- Makes the jet that drives a small vacuum ejector.
- Air: 3 to 7 bar, at most 110 l/min at 4 bar. The jet works into a deep vacuum.
- Datum: z along the axis, from the shoulder between a 9 mm supply bore (z below 0) and a 13 mm bore.
- Supply side: a 6.5 × 1.5 O-ring seals in the 9 mm bore, which is 11.5 mm deep. The air enters this bore from the side, through a 3 mm hole centred at z = -9 that must stay open.
- Mixing nozzle: an 8.5 mm seat bore from z = 1.5 to 9, to be pressed on, then a 5 mm mouth. Air is drawn in through four 4 mm side windows at z = 6.8 and must reach that mouth.
- Supply pressure pushes the part toward the mixing nozzle, which is held.
- 1,000 a year, cleaned by the user now and then.

The air limit fixes the throat. At 4 bar a 1.4 mm hole passes about 91 l/min. That hole must keep its size and edge through years of cleaning, so the nozzle is turned from brass.

Because it blows into a vacuum, the jet keeps expanding past the throat. The bore therefore flares from 1.4 to 2.2 mm over 3 mm, 7.6° a side. Ahead of it, a 4 mm bore narrows at 30°.

A 12.8 mm flange, 1.5 mm thick, locates on the shoulder and passes the thrust to the mixing nozzle: π/4 × 9² × 0.8 = 51 N at most, with 7 bar on the supply side and a vacuum on the mixing nozzle's. The spigot behind it is 0.08 mm over the 8.5 mm seat and ends at z = 4.5, just short of the windows. There the outside steps down to 5.2 mm and tapers to a 3 mm tip at z = 8, so the drawn-in air can flow round it.

The O-ring's groove has a 6.6 mm root, which squeezes it by 20%.

The model, in FreeCAD:

```python
"""Drive nozzle."""

from math import radians, tan
import FreeCAD as App
import Part
from FreeCAD import Vector

LEAD = 0.3  # chamfer on the flange, and lead-in at the spigot's end
RING_RAMP = 30  # degrees to the axis, where the bore narrows to the throat
RING_GROOVE_W = 2
CARTRIDGE_D = 12.8
CARTRIDGE_PRESS = 0.08
NOZZLE_TAIL_D, NOZZLE_TAIL, NOZZLE_FLANGE, NOZZLE_SPIGOT, NOZZLE_TIP, NOZZLE_GROOVE, NOZZLE_ROOT = 8.92, -5.5, 1.5, 4.5, 8, -4, 6.6
NOZZLE_D, NOZZLE_BORE, NOZZLE_THROAT, NOZZLE_EXIT_D = 1.4, 4, (4.4, 5), 2.2  # a Laval nozzle: its flare opens by 7.6 degrees a side
MIXER_SEAT_D = 8.5


def section(points):
    """A half section (radius, z), to be revolved about z."""
    corners = [Vector(r, 0, z) for r, z in points]
    return Part.Face(Part.makePolygon(corners + corners[:1]))


def ramp_length(rise):
    return rise / tan(radians(RING_RAMP))


def ring_groove(root, z):
    return section([(root / 2, z), (root, z), (root, z + RING_GROOVE_W), (root / 2, z + RING_GROOVE_W)])


NOZZLE_OUTSIDE = [(NOZZLE_TAIL_D / 2 - 0.5, NOZZLE_TAIL), (NOZZLE_TAIL_D / 2, NOZZLE_TAIL + 0.5), (NOZZLE_TAIL_D / 2, 0), (CARTRIDGE_D / 2 - LEAD, 0), (CARTRIDGE_D / 2, LEAD),
                  (CARTRIDGE_D / 2, NOZZLE_FLANGE), ((MIXER_SEAT_D + CARTRIDGE_PRESS) / 2, NOZZLE_FLANGE), ((MIXER_SEAT_D + CARTRIDGE_PRESS) / 2, NOZZLE_SPIGOT - 0.5),
                  (MIXER_SEAT_D / 2 - LEAD, NOZZLE_SPIGOT), (2.6, NOZZLE_SPIGOT), (NOZZLE_EXIT_D / 2 + 0.4, NOZZLE_TIP)]
NOZZLE_INSIDE = [(NOZZLE_BORE / 2, NOZZLE_TAIL), (NOZZLE_BORE / 2, NOZZLE_THROAT[0] - ramp_length((NOZZLE_BORE - NOZZLE_D) / 2)),
                 *[(NOZZLE_D / 2, z) for z in NOZZLE_THROAT], (NOZZLE_EXIT_D / 2, NOZZLE_TIP)]

nozzle = section(NOZZLE_OUTSIDE + NOZZLE_INSIDE[::-1]).revolve(Vector(0, 0, 0), Vector(0, 0, 1), 360)
nozzle = nozzle.cut(ring_groove(NOZZLE_ROOT, NOZZLE_GROOVE).revolve(Vector(0, 0, 0), Vector(0, 0, 1), 360))

result = nozzle
Part.show(result)
```
